A brass valve member closes on a metal cone, but metal alone will not hold helium for months. This ring makes the closure tight.

- It sits in the valve member's groove: bottom 9.5 mm in diameter, 2 mm wide, flanks 12 mm in diameter.
- The seat is a cone with a 30° half angle, widening away from the valve's front. When shut, it touches the front flank's rim at 12 mm diameter. The metal contact is the stop.
- Behind the seat is a 15.5 mm chamber; at least 45 mm² must stay open round the ring.
- Pressure from behind up to 27.5 bar gauge; vacuum during filling.
- Helium with traces of compressor oil, 16 to 38 °C.
- The ring must not be dragged out of its groove by the gas.
- 6,000 a year.

The ring has to stand a little proud of the metal cone and stay put when gas rushes past. A loose ring could be sucked out, so chloroprene, which tolerates traces of oil, is moulded straight into the primed groove and bonds to the brass.

It fills the groove, 9.5 mm inside and 2 mm wide, and stands out to 13 mm. In the 15.5 mm chamber that leaves 56 mm² for the gas.

The front outer edge is rounded by 0.5 mm. The centre of that radius lies 0.25 mm from the seat's surface when the metal cones touch, so the rubber is pressed in by 0.25 mm. The metal stop limits it to that at any pressure. The rounded edge meets the cone without a sharp lip that could tear.

The mould parts at the back edge, so the flash stays off the sealing surface.

The model, in CadQuery:

```python
"""Seal ring of the valve member.

Origin at the centre of the valve member's front face, z pointing forward. When shut, the throat runs
1.2 mm back from there to the seat's cone; the groove's front flank, and the ring's front, lie at z = -1.63.
"""

from math import radians, tan
import cadquery as cq

THROAT_D = 11.5
THROAT_L = 1.2
SEAT_ANGLE = 30
HEAD_D = 12
SEAL_D, SEAL_BORE, SEAL_W, SEAL_R = 13, 9.5, 2, 0.5  # bonded in its groove, and 0.25 into the seat
SEAL_Z = -THROAT_L - (HEAD_D - THROAT_D) / 2 / tan(radians(SEAT_ANGLE)) - SEAL_W

seal = (
    cq.Workplane("XY", origin=(0, 0, SEAL_Z))
    .circle(SEAL_D / 2)
    .extrude(SEAL_W)
    .faces(">Z")
    .edges()
    .fillet(SEAL_R)
    .cut(cq.Workplane("XY", origin=(0, 0, SEAL_Z)).circle(SEAL_BORE / 2).extrude(SEAL_W))
)

result = seal
```
